- Nose cover of a driverless truck. It hides a safety scanner but leaves its view free, and carries a small obstacle lidar on top.
- Datum: the front face of the nose plate; heights are from the floor, widths from the centre.
- The nose plate's outline, which the cover must meet: 176 mm each side, top at 338, upper corners of 22 mm radius. The cover's rear edge is bonded to the plate; the plate's own two M6 screws, 90 mm each side and 184 high, must then still be reached from the front.
- Scanner: axis 44 mm forward. Its body is 102 mm wide, reaches 97 mm forward and stands from 66 to 158 high; its optical head goes up to 218. It must see the whole front half-circle.
- Lidar: 0.23 kg, centred 80 mm forward on a bonded seat. It needs a way for a 12 mm plug, and access from below to two M3 screws, 20 mm each side.
- A rubber bumper on a steel plate lies below 44 mm and reaches 165 mm forward.
- Knocks from feet and cartons; painted.
- 200 a year; one tool, under €10,000.

At 200 a year, a vacuum-formed ABS shell with a 4 mm wall keeps the tool cheap. It must slide off that tool, so every side tapers forward: from 176 to 116 mm half width, and from 338 to 296 mm at the top, over a depth of 124. Edges have 22 mm radii, which match the nose plate and keep the sheet from thinning at corners. The front stays 41 mm behind the bumper's, so the bumper touches first.

For the view, I rout one slot, 68 mm high, from 150 to 218 high. It crosses the whole front, runs round both flanks and ends only 28 mm from the plate. That lies behind the scanner's axis and leaves about 191 degrees open. The slot also lets a key through to the plate's screws. I rout its ends from the sides. Cut from the front, they would run out through the sloping flanks at 26 degrees and thin the wall from 4 mm to a sharp edge over the last 9 mm, which would chip and could cut a hand; cut from the sides, the wall keeps its full 4 mm up to the edge.

The underside is trimmed away at 46 mm, just above the bumper. In the roof, a 16 mm hole passes the lidar's plug, and two 10 mm holes let its screws in from below.

The model, in CadQuery:

```python
"""Scanner pod. z points forward from the nose plate's front face, y is the height above the floor, x the width from the centre.

The constants that end in _X are distances along the truck; POD_X is the nose plate's front face.
"""

from math import hypot
import cadquery as cq

SIDES = (-1, 1)  # the truck's right, left

CLAD_WALL = 4
NOSE_X = 812
SKIRT_Z0 = 46
NOSE_T = 8
APRON_X = NOSE_X - CLAD_WALL
POD_X, POD_DEPTH, POD_HALF, POD_TIP_HALF, POD_TOP, POD_TIP_TOP, POD_R = APRON_X + NOSE_T, 124, 176, 116, 338, 296, 22
SLOT_Z, SLOT_HEIGHT, SLOT_END = 184, 68, 28  # the end is measured from the nose plate
PUCK_X = 896
PUCK_SCREWS = [(0, s * 20) for s in SIDES]


def pod_form(inset):
    lean, slope = (POD_HALF - POD_TIP_HALF) / POD_DEPTH, (POD_TOP - POD_TIP_TOP) / POD_DEPTH
    sections = []
    for z in (-20 - inset, POD_DEPTH - inset):
        half, top = POD_HALF - lean * z - inset * hypot(1, lean), POD_TOP - slope * z - inset * hypot(1, slope)
        bottom = inset + z / 10
        corners = [(-half, top, z), (-half, bottom, z), (half, bottom, z), (half, top, z)]
        sections.append(cq.Wire.makePolygon([cq.Vector(*p) for p in corners], close=True))
    body = cq.Workplane(obj=cq.Solid.makeLoft(sections, True))
    return (
        body.edges()
        .filter(lambda e: e.Center().z > 0)
        .sort(lambda e: round(e.Center().z, 6))
        .fillet(POD_R - inset)
    )


def pod_slot():
    """Seen from the side, as (height, depth), and open at the front; cut from the front, its ends would thin the leaning flanks to a sharp edge."""
    length = POD_DEPTH + 30 - SLOT_END
    return (
        cq.Workplane("YZ")
        .center(SLOT_Z, SLOT_END + length / 2)
        .rect(SLOT_HEIGHT, length)
        .extrude(POD_HALF, both=True)
        .edges("|X")
        .fillet(20)
    )


envelope = cq.Workplane("XY").box(400, 400 - SKIRT_Z0, POD_DEPTH + 1, centered=(True, False, False)).translate((0, SKIRT_Z0, 0))

slope = (POD_TOP - POD_TIP_TOP) / POD_DEPTH
roof = cq.Plane(
    origin=(0, POD_TOP - slope * (PUCK_X - POD_X), PUCK_X - POD_X),
    xDir=(1, 0, 0),
    normal=(0, 1, slope),
)
puck_holes = (
    cq.Workplane(roof)
    .workplane(offset=1)
    .circle(16 / 2)
    .pushPoints([(y, 0) for _, y in PUCK_SCREWS])
    .circle(10 / 2)
    .extrude(-(CLAD_WALL + 2))
)

result = (
    pod_form(0)
    .cut(pod_form(CLAD_WALL))
    .intersect(envelope)
    .cut(pod_slot())
    .cut(puck_holes)
)
```
